A small turbo pump drives gas downward with spinning blade rows. We need the fixed blades for the two levels between its top three rows; two pieces make up each level.

- Rotor: one piece and already in place, with a 26 mm hub and blades 67.2 mm across. It turns anticlockwise seen from above, at 80,000 rpm. Those three rows, from the lowest up, lean 28°, 36° and 44°, upper edge leading, and their blades start from solid roots of 22, 19 and 17 mm radius.
- Heights, from the underside of the fixed piece: the row below ends at -0.8 mm, the row above starts at +3.8 mm.
- Spacer rings 7.6 mm high stack at 8 mm pitch. They grip the piece between 68 and 71 mm diameter, inside a 71.1 mm bore.
- High vacuum; the inlet flange above may be baked at 120 °C.
- One design for both levels.
- 2,000 a year. Tools can be shared with our larger pumps.

The rotor can't pass through a closed ring, so each piece is half a ring and slides in from the side. The pair leaves a 0.4 mm split.

The 8 mm pitch less the 7.6 mm spacer leaves 0.4 mm, which suits punched and lanced sheet. I choose 5052-H32 because it bends without cracking, and leave it bare for the vacuum. The outside is 71 mm, to sit in the spacer's bore, and the 27 mm inside clears the hub by 0.5 mm.

Each half has 12 blades, lanced on three sides and turned up about the fourth. They lean 42° against the rotor's blades, to pass molecules on downward. A 3.8 mm chord lifts them to about 2.9 mm, which leaves 0.9 mm under the next row.

The windows run from 18 to 33.5 mm radius, just inside the spacer's 34 mm. At their inner ends the webs are still about 0.8 mm wide, about twice the sheet's thickness.

The part in build123d (millimetres):

```python
"""Upper stator."""

from build123d import *

CUT = Mode.SUBTRACT
NEST_D = 71
HUB_D = 26
STATOR_T = 0.4
STATOR_BORE = HUB_D + 1
STATOR_TIP = 33.5
SPLIT = 0.4
STATORS = {"lower": (28, 16, 22, 5.3), "upper": (42, 14.5, 18, 3.8)}  # angle, spacing, root radius, chord


def slab(dx, dy, z0, z1, x=0, y=0, mode=Mode.ADD):
    with Locations((x, y, (z0 + z1) / 2)):
        Box(dx, dy, abs(z1 - z0), mode=mode)


def half_ring(outside, inside, height, gap=0):
    with BuildSketch() as half:
        Circle(outside / 2)
        Circle(inside / 2, mode=CUT)
        split(bisect_by=Plane.ZX.offset(gap / 2))
    extrude(half.sketch, height)


def stator_blades(kind):
    """Span, and the place of each lanced blade: x is radial, and the blade rises toward +y, against the rotor's turning."""
    _, spacing, root, _ = STATORS[kind]
    span, count = STATOR_TIP - root, int(180 / spacing)
    return span, [Rot(0, 0, 90 + spacing * (k - (count - 1) / 2)) * Pos(root + span / 2, 0) * Rot(0, 0, 180) for k in range(count)]


kind = "upper"

(angle, _, _, chord), (span, places) = STATORS[kind], stator_blades(kind)
with BuildPart() as stator:
    half_ring(NEST_D, STATOR_BORE, STATOR_T, SPLIT)
    with Locations(places):
        slab(span, chord, 0, STATOR_T, mode=CUT)
        with Locations(Pos(0, -chord / 2, STATOR_T / 2) * Rot(angle, 0, 0)):
            slab(span - 0.1, chord + 0.1, -STATOR_T / 2, STATOR_T / 2, y=chord / 2 - 0.05)

result = stator.part
```
